The top of a drone's radar mast must be closed against rain, sun and chemical mist, and it also holds four small cameras that look out level, at 45° to the direction of flight. Heights count from the joint with the tube below, which is 108 mm across and centres this piece with an inner lip 2.5 mm high and 105.3 mm across; the radar's head, 89 mm across, reaches up to 18 mm and must stay clear, and the camera barrels, 11.9 mm thick and 9 mm long, lie 10 mm up. Nothing loads it but wind and hands; 20,000 a year.

It is welded to the tube below, so I use a plastic that welds well and lasts in the sun, ASA, moulded as a shallow cup.

The height follows from the radar. Its head ends at 18 mm; I leave 3.6 mm above it and close with a 2.4 mm roof, which makes 24 mm in all. The top edge is bevelled over its last 8 mm, and the wall follows the bevel inside at much the same thickness.

At the rim, a 1.3 mm skirt slips over the tube's lip and centres the cap for welding. The four 12 mm lens holes are drilled after moulding, as holes across the draw would need four slides. The barrels are glued in with their front edge 54 mm from the axis, slightly proud of the wall, and end 0.5 mm from the radar's head. Pushed in until flush at the sides of the hole, where the round wall falls back to 53.4 mm, they would strike the head by 0.1 mm, so they must be glued against a 90 mm plug centred in the cap.

The model, in CadQuery:

```python
"""Radar cap. Heights count from the ground; the joint with the tube below is at z = 951."""

import math
import cadquery as cq

RADAR_D = 113
RADAR_SEAM = 951
HEIGHT = 975


def polar(r, angle):
    return r * math.cos(math.radians(angle)), r * math.sin(math.radians(angle))


RADAR_TOP_R = RADAR_D / 2 - 2.5
LENS_Z = 961
LENS_HOLE_D = 12
LENS_HOLE_DEPTH = 6

r = RADAR_TOP_R
part = (
    cq.Workplane("XZ")
    .polyline([
        (r - 1.3, RADAR_SEAM), (r, RADAR_SEAM), (r - 0.5, HEIGHT - 8), (r - 6, HEIGHT), (0, HEIGHT), (0, HEIGHT - 2.4), (r - 7.3, HEIGHT - 2.4),
        (r - 2.9, HEIGHT - 8.8), (r - 2.6, RADAR_SEAM + 2.5), (r - 1.35, RADAR_SEAM + 2.5),
    ])
    .close()
    .revolve(360, (0, 0), (0, 1))
)

for angle in range(45, 360, 90):
    mouth = cq.Plane(origin=(*polar(RADAR_TOP_R, angle), LENS_Z), normal=(*polar(-1, angle), 0))
    part = part.cut(cq.Workplane(mouth).circle(LENS_HOLE_D / 2).extrude(LENS_HOLE_DEPTH))

result = part
```
